From the room, this knob turns a door's night bolt through 90 degrees with two fingers, against about 0.3 N m. It fits an 8 mm square spindle that is held in the door and ends 24 mm above the door's face, the datum for all heights. A plastic base offers a bush with a 16.2 mm bore, open from 1.5 mm up to its top at 8 mm; a snap-on cover, with its underside at 10 mm, its top at 11.5 mm and a 40.6 mm opening, goes on after the knob and should hide the base. No screw may show from the front, and 4,000 are needed yearly for use indoors.

Zinc die casting gives grip, bearing and square socket in one piece, and it polishes and chromes well for a part that is touched and seen.

At the bottom, a 16 mm spigot runs in the bush. Above it a 44 mm flange, 1.8 mm thick, lies under the cover with 0.2 mm of play and closes the opening from behind. A 40 mm disc fills the opening and stands 1 mm proud.

The grip is a wing 15 mm thick and 36 mm long, rising 15 mm. At 0.3 N m, two fingers at its ends press with about 8 N each. The socket is 8.1 mm square at its blind end, 24.5 mm up, and drafted open below. An M3 grub screw enters from the wing's flat side, through 3 mm of metal, and clamps the spindle out of sight from the front. Two 6 mm cores from behind thin the heavy ends of the wing.

The model, in OpenSCAD:

```openscad
// Knob.

$fn = 96;

SQUARE = 8;  // EN 1906 spindle
SQUARE_R = 0.5;
ROSE_H = 11.5;
WALL = 1.5;
SPIGOT = 16;
BUSH_H = 8;
KNOB_D = 40;
HUB_H = 12.5;
KNOB_W = 15;
NECK_D = 21;
KNOB_GRUB_D = 3;
KNOB_GRUB_Z = 18;

WING_L = 36;
WING_H = 15;
WING_R = 6;
WING_DRAFT = 3;

eps = 0.01;

function arc(c, r, from, to, n = 16) =
    [for (i = [0:n]) let (a = from + (to - from) * i / n) c + r * [cos(a), sin(a)]];

// Fillet at the foot of a wall that starts at [r, z] and leans inwards by draft.
function foot_fillet(r, z, fillet, draft) =
    arc([r + fillet * (1 / cos(draft) - tan(draft)), z + fillet], fillet, 270, 180 + draft);

// Fillet at the top of a wall that ends at [r, z] and leans inwards by draft.
function top_fillet(r, z, fillet, draft) =
    arc([r - fillet * (1 / cos(draft) - tan(draft)), z - fillet], fillet, draft, 90);

// A square hole for the spindle, from z to its narrow end at z + depth.
module socket(z, depth, draft = 1.8, play = 0.1) {
    c = (SQUARE + play) / 2 - SQUARE_R;
    translate([0, 0, z - eps])
        hull()
            for (x = [-c, c], y = [-c, c])
                translate([x, y, 0])
                    cylinder(h = depth + eps, r1 = SQUARE_R + (depth + eps) * tan(draft), r2 = SQUARE_R);
}

// A disc that turns in a rose: its spigot runs in the base and its flange lies under the cover.
module rotor(d) {
    flange = ROSE_H - WALL - 0.2;
    draft = atan2(0.1, HUB_H - flange);
    rotate_extrude($fn = 192)
        polygon(concat(
            [[0, 2], [SPIGOT / 2 - 0.1, 2], [SPIGOT / 2, BUSH_H], [d / 2 + 2, BUSH_H], [d / 2 + 2, flange]],
            foot_fillet(d / 2, flange, 0.4, draft),
            top_fillet(d / 2 - 0.1, HUB_H, 1, draft),
            [[0, HUB_H]]
        ));
}

// A convex layer of the wing; the profile is that of its rounded corners.
module wing_layer(profile) {
    x = KNOB_W / 2 - WING_R;
    y = WING_L / 2 - WING_R;
    bottom = profile[0][1];
    top = profile[len(profile) - 1][1];
    hull()
        for (i = [-x, x], j = [-y, y])
            translate([i, j, 0])
                rotate_extrude()
                    polygon(concat([[0, bottom]], profile, [[0, top]]));
}

module wing() {
    fillet = foot_fillet(WING_R, HUB_H, 0.6, WING_DRAFT);
    foot = concat([[fillet[0][0], HUB_H - 0.1]], fillet);
    last = len(foot) - 1;
    for (i = [0:last - 1])
        wing_layer([foot[i], foot[i + 1]]);
    wing_layer(concat(
        [foot[last]],
        top_fillet(WING_R - WING_H * tan(WING_DRAFT), HUB_H + WING_H, 3, WING_DRAFT)
    ));
}

// cored from behind
module cores() {
    depth = 15;
    draft = 2;
    for (y = [-11.5, 11.5])
        translate([0, y, BUSH_H - eps])
            cylinder(h = depth + eps, r1 = 3 + eps * tan(draft), r2 = 3 - depth * tan(draft));
}

module knob_casting() {
    difference() {
        union() {
            rotor(KNOB_D);
            wing();
        }
        socket(2, HUB_H + 10, 0.6);
        cores();
    }
}

module grub_hole() {
    translate([0, 0, KNOB_GRUB_Z])
        rotate([0, -90, 0])
            cylinder(h = NECK_D, d = KNOB_GRUB_D);
}

difference() {
    knob_casting();
    grub_hole();
}
```
